Inside the aluminium case of a small servo, the edge of a live circuit board and the wires above it must not touch the wall. The board is 8 mm wide and lies 1.8 mm above the floor, in a room 8.6 mm wide that ends in a half round centred at x = 8.5; the motor's bore cuts into the other end as far as x = −3.25, and there the motor's terminals hold the board clear of the wall. A pocket for the cable's grommet opens in the round end 12.9 mm above the floor and must stay clear. The servo shakes in flight, and 3,000 a year are built.

Only 0.3 mm separates the board from the wall on each side, so the insulation has to be film. PET 0.1 mm thick leaves 0.2 mm for the board to slide in.

One strip lines both straight walls and the round end between them, so there is no joint at the board's far edge. It starts at x = −2.5, 0.75 mm clear of the motor's bore. Standing on the floor, it is 12 mm high, which covers the board's edge and most of the height of the wires, and stops 0.9 mm below the grommet's pocket.

Laid flat it is a plain rectangle: two legs of 11 mm and a half turn of 13.4 mm. It is cut on a steel-rule die and set round a warm form, so it keeps its U shape, and adhesive holds it to the wall.

The model, in CadQuery:

```python
"""Insulating wrap. Film that lines the wall round the board and the wires."""

import cadquery as cq

OUTPUT_X = 8.5
BOARD_ROOM_R = 4.3
RAIL_X = -2.5
WRAP_T = 0.1
WRAP_H = 12

inner_r = BOARD_ROOM_R - WRAP_T

wrap = (
    cq.Workplane("XY")
    .moveTo(RAIL_X, -BOARD_ROOM_R)
    .lineTo(OUTPUT_X, -BOARD_ROOM_R)
    .threePointArc((OUTPUT_X + BOARD_ROOM_R, 0), (OUTPUT_X, BOARD_ROOM_R))
    .lineTo(RAIL_X, BOARD_ROOM_R)
    .lineTo(RAIL_X, inner_r)
    .lineTo(OUTPUT_X, inner_r)
    .threePointArc((OUTPUT_X + inner_r, 0), (OUTPUT_X, -inner_r))
    .lineTo(RAIL_X, -inner_r)
    .close()
    .extrude(WRAP_H)
)

result = wrap
```
